- Two of these enclose a robot's counterbalance cylinder, one from each side.
- Datum: where the rod's axis (x, forward) crosses the pivot axis (y); z up.
- Inside: foot block, x −75 to 52, 240 wide, 114 high, with M6 threads in each side at x −46, z ±42. Head block, x 290 to 341, 114 wide, 240 high. Two vessels, 104 across, at z ±97 from x 54 to 290.
- Through the front: a 70 mm rod boot, and at z ±85 a 40 mm gauge and a 19 mm valve. Through each side: a 48 mm pivot pin.
- A breather on the foot's rear must be reachable.
- A flat 3 mm cover plate closes the rear, on eight M5 screws at y ±108, z ±70 and y ±36, z ±140.
- The cable clamp's bracket is held to the side of the upper seam by two M5 screws, at x 70 and 200, z 170.
- Fixed lugs stand at y ±132 round the pivot.
- Loads: knocks, and a small cable clamp on top. Coolant spray.
- 600 a year.

The contents are symmetrical about the rod, so one casting can serve both sides if it fits itself when turned half round. I give the upper seam clearance holes and the lower seam threads, four each. Turned over, each meets its opposite.

Nothing heavy bears on it. The wall is 5 mm of A356, and the sand mould needs only one pattern for 600 a year, with a core for the whole front, since the rim of its sunk panel would lock the pattern in the sand. Bent sheet would need many seams to follow this many-sided section.

The half is 125 mm deep at its plain wall, which leaves 7 mm to the lugs, and 162 mm high from the axis, which clears the vessels by 8 mm. The lengthwise ridges at z ±83 stand out 4 mm and leave 3 mm to the lugs. The M6 screws into the foot need button heads, 3.3 mm high, which leave 2.7 mm; cap heads, 6 mm high, would touch the lugs. Raised bands stiffen the long walls; near the pivot they are cut back for the lugs. The front is a sunk panel with ribs and a collar round the rod. Its openings clear the boot by 3 mm and the gauge by 2.

Half of a 90 mm hatch at the rear gives access to the breather once the cover plate is off. Only the screw seats and holes are machined.

Walls square to the seam would tear the sand, the end walls over some 120 mm. So the insides of both end walls and of the bevels above and below the front have 1.5° of draft, which thickens the end walls by 3 mm toward the side wall, and the raised bands widen toward the seam at the same slope, the rearmost only forward. The front's core reaches round the bevels, and a second core forms the outside of the rear, so that it stays flat for the cover plate. The cover's threads at y ±108 lie in 8 mm of wall, and are drilled and tapped right through it.

The part in FreeCAD (millimetres):

```python
"""Shell half."""

import math
import FreeCAD as App
import Part
from FreeCAD import Vector

THREAD_PITCH = {3: 0.5, 4: 0.7, 5: 0.8, 6: 1, 8: 1.25, 10: 1.5, 12: 1.75, 16: 2, 20: 2.5, 24: 3}
CLEAR = {3: 3.4, 4: 4.5, 5: 5.5, 6: 6.6, 8: 9, 10: 11, 12: 13.5, 16: 17.5, 20: 22, 24: 25}
STOCK, DRAFT = 3, 1.5  # a spot-facing cut is twice STOCK high; DRAFT is in degrees
SHELL_SLOPE = math.tan(math.radians(DRAFT))  # of the bands and of the room's ends, against the way the pattern is drawn


def corners(x, y):
    return [(x, y), (-x, y), (-x, -y), (x, -y)]


PIN_SHANK_D = 48
SHELL_X, SHELL_SIDE, SHELL_FLAT, SHELL_TOP, SHELL_WALL = (-192, 366), 125, 88, 162, 5
SHELL_SCREWS, SHELL_SEAM_Z, SHELL_SEAM_T, SHELL_BANDS = (-160, -60, 120, 280), 169, 8, {-192: 130, -32: 126, 26: 126, 349: 130}  # x, and how far round
SHELL_COVER_SPOTS, SHELL_HATCH_R = corners(108, 70) + corners(36, 140), 45
SHELL_BAND_H, SHELL_STOCK, SHELL_SPOT_D = 5, 1.5, {"clear": 11, "foot": 22}  # the seats of its screws are spot-faced
SHELL_PANEL, SHELL_PANEL_DEPTH, SHELL_COLLAR_R, SHELL_RIB_T = [(-116, 82), (-84, 112), (1, 112)], 12, 46, 8
SHELL_RIB_ENDS, SHELL_CORNER = [(-118, 28), (-113, 82), (-62, 112)], (-113, 82)
CORD_BRACKET_SPOTS = [(70, 170), (200, 170)]
VESSEL_Z = 97


def place(way, at, centre=(0, 0)):
    """The point at that coordinate on the axis of way ("+X" to "-Z"); centre is on the other two axes, in their order."""
    k = "XYZ".index(way[1])
    return Vector(*centre[:k], at, *centre[k:])


def facing(way):
    """The unit vector along way."""
    return place(way, int(way[0] + "1"))


def outline(points, way="-Y", at=0):
    """A face through points, square to way; a third number rounds that corner."""
    spots = [place(way, at, p[:2]) for p in points]
    ends, arcs = [], []
    for k, (p, corner) in enumerate(zip(points, spots)):
        if len(p) > 2:
            before = (spots[k - 1] - corner).normalize()
            after = (spots[(k + 1) % len(spots)] - corner).normalize()
            half = before.getAngle(after) / 2
            reach = p[2] / math.tan(half)
            middle = corner + (before + after).normalize() * (p[2] / math.sin(half) - p[2])
            start, end = corner + before * reach, corner + after * reach
            ends.append((start, end))
            arcs.append([Part.Arc(start, middle, end).toShape()])
        else:
            ends.append((corner, corner))
            arcs.append([])
    edges = []
    for k, arc in enumerate(arcs):
        edges.append(Part.LineSegment(ends[k - 1][1], ends[k][0]).toShape())
        edges += arc
    return Part.Face(Part.Wire(edges))


def slab(points, way, at, depth):
    """Extrudes an outline along way ("+X" to "-Z")."""
    return outline(points, way, at).extrude(facing(way) * depth)


def peg(way, at, centre, r, low, high):
    """A round boss or room, from low to high above the face at that coordinate."""
    return Part.makeCylinder(r, high - low, place(way, at, centre) + facing(way) * low, facing(way))


def tapped_through(way, at, spots, m, depth):
    return way, at, spots, m, depth + 2 * THREAD_PITCH[m]


def cleared(way, at, spots, m, depth):
    return way, at, spots, CLEAR[m], depth + 1


SHELL_HOLES = {
    "clear": cleared("-Y", -SHELL_SEAM_T, [(x, SHELL_SEAM_Z) for x in SHELL_SCREWS], 5, SHELL_SEAM_T),
    "tapped": tapped_through("-Y", -SHELL_SEAM_T - SHELL_STOCK, [(x, -SHELL_SEAM_Z) for x in SHELL_SCREWS], 5, SHELL_SEAM_T + SHELL_STOCK),
    "cover": tapped_through("-X", SHELL_X[0], [spot for spot in SHELL_COVER_SPOTS if spot[0] < 0], 5, SHELL_WALL + 3),  # draft thickens the wall
    "bracket": tapped_through("-Y", -SHELL_SEAM_T - SHELL_STOCK, CORD_BRACKET_SPOTS, 5, SHELL_SEAM_T + SHELL_STOCK),
    "foot": cleared("-Y", -SHELL_SIDE - 1, [(-46, -42), (-46, 42)], 6, SHELL_WALL + 1)}


def shell_corners(inset):
    return [(inset - SHELL_SIDE, SHELL_FLAT - 0.45 * inset, 8 - inset), (-52 + 0.3 * inset, SHELL_TOP - inset - 3, 70 - inset)]


def shell_form(inset, past=0):
    """One half of the counterbalance's shell, or the room in it."""
    rear, front = SHELL_X
    half, end = [*shell_corners(inset), (past, SHELL_TOP - inset)], front - inset
    form = slab([*half, *((y, -z, *r) for y, z, *r in half[::-1])], "+X", rear + inset, front - rear - 2 * inset)
    form = form.cut(slab([(end, past), (end - 4, -130), (end + 10, -130), (end + 10, past)], "+Z", -200, 400))
    for sign in (-1, 1):
        form = form.cut(slab([(front - 52 - inset * 1.4, sign * 175), (front + 8 - inset * 1.4, sign * 112), (front + 20, sign * 175)],
                             "-Y", 10, 150))
    return form


def shell_rib(floor, y, z, height):
    """A round-ended rib from near the collar out to (y, z)."""
    start, end = Vector(floor, y / 4, z / 4), Vector(floor, y, z)
    along = (end - start).normalize() * (SHELL_RIB_T / 2)
    across = Vector(1, 0, 0).cross(along)
    edges = [Part.LineSegment(start - across, end - across),
             Part.Arc(end - across, end + along, end + across),
             Part.LineSegment(end + across, start + across),
             Part.Arc(start + across, start - along, start - across)]
    return Part.Face(Part.Wire([e.toShape() for e in edges])).extrude(Vector(height, 0, 0))


def shell_skin():
    rear, front = SHELL_X
    added = []
    for sign in (-1, 1):
        added.append(slab([(rear + 2, sign * 150), (rear + 2, sign * (SHELL_SEAM_Z + 8), 6), (front - 62, sign * (SHELL_SEAM_Z + 8), 6),
                           (front - 44, sign * 150)], "-Y", 0, SHELL_SEAM_T + SHELL_STOCK))
        added.append(slab([(-SHELL_SIDE - 4, sign * (SHELL_FLAT - 9), 2), (-SHELL_SIDE - 4, sign * (SHELL_FLAT - 1), 2),
                           (-SHELL_SIDE + 4, sign * SHELL_FLAT), (-SHELL_SIDE + 2, sign * (SHELL_FLAT - 10))], "+X", rear + 5, front - rear - 10))
    for x, reach in SHELL_BANDS.items():
        wider = reach * SHELL_SLOPE  # at the seam, on each flank but the rearmost, which a core keeps flat
        band = slab([(x, -reach), (x + 9, -reach), (x + 9 + wider, 0), (x - wider * (x > rear), 0)], "+Z", -200, 400)
        added.append(shell_form(-SHELL_BAND_H).common(band))
    skin = shell_form(0)
    for shape in added:
        skin = skin.fuse(shape).removeSplitter()
    skin = skin.cut(slab(SHELL_PANEL + [(y, -z) for y, z in SHELL_PANEL[::-1]], "+X", front - SHELL_PANEL_DEPTH, 20))

    floor = front - SHELL_PANEL_DEPTH - 1
    added = []
    for sign in (-1, 1):
        for y, z in SHELL_RIB_ENDS:
            added.append(shell_rib(floor, y, sign * z, front + 1 - floor))
        added.append(peg("+X", floor, (SHELL_CORNER[0], sign * SHELL_CORNER[1]), 8, 0, front + 3 - floor))
    collar = outline([(floor, 0), (front + 3, 0), (front + 3, SHELL_COLLAR_R), (floor, SHELL_COLLAR_R)])
    added.append(collar.revolve(Vector(0, 0, 0), Vector(1, 0, 0), 180))
    for shape in added:
        skin = skin.fuse(shape).removeSplitter()
    skin = skin.cut(peg("-Y", -SHELL_SIDE, (0, 0), 72, 0, 2)).removeSplitter()
    way, at, spots, d, depth = SHELL_HOLES["foot"]
    for spot in spots:
        skin = skin.fuse(peg(way, at, spot, 9, -2, SHELL_STOCK)).removeSplitter()
    return skin


def shell_room():
    room = shell_form(SHELL_WALL, 1)
    bevels = [(SHELL_X[1] + 8 - 1.4 * SHELL_WALL, sign * 112, (-63, 0, -60 * sign)) for sign in (-1, 1)]
    for x, z, way in [(SHELL_X[0] + SHELL_WALL, 0, (1, 0, 0)), (SHELL_X[1] - SHELL_PANEL_DEPTH - SHELL_WALL, 0, (-1, 0, 0)), *bevels]:
        normal = Vector(*way).normalize() + Vector(0, SHELL_SLOPE, 0)  # drafted from just past the seam
        kept = Part.makeBox(2000, 2000, 2000, Vector(-1000, -1000, 0))
        kept = kept.transformed(App.Placement(Vector(x, 2, z), App.Rotation(Vector(0, 0, 1), normal)).toMatrix())
        room = room.common(kept)
    pegs = [peg("+X", SHELL_X[1] - 20, (0, z), r, 0, 30)
            for z, r in ((0, 38), (VESSEL_Z - 12, 22), (12 - VESSEL_Z, 22))]  # rod, gauge and filling valve
    pegs.append(peg("-X", SHELL_X[0], (0, 0), SHELL_HATCH_R, -8, 8))  # to reach the breather
    pegs.append(peg("-Y", -SHELL_SIDE, (0, 0), PIN_SHANK_D / 2 + 3, -8, 8))
    for shape in pegs:
        room = room.fuse(shape).removeSplitter()
    return room


part = shell_skin().cut(shell_room())
for key, spot_d in SHELL_SPOT_D.items():
    way, at, spots, d, depth = SHELL_HOLES[key]
    for spot in spots:
        part = part.cut(peg(way, at, spot, spot_d / 2, 0, 2 * STOCK))
for way, at, spots, d, depth in SHELL_HOLES.values():
    for spot in spots:
        part = part.cut(peg(way, at, spot, d / 2, -depth, 0))

result = part.removeSplitter()
Part.show(result)
```
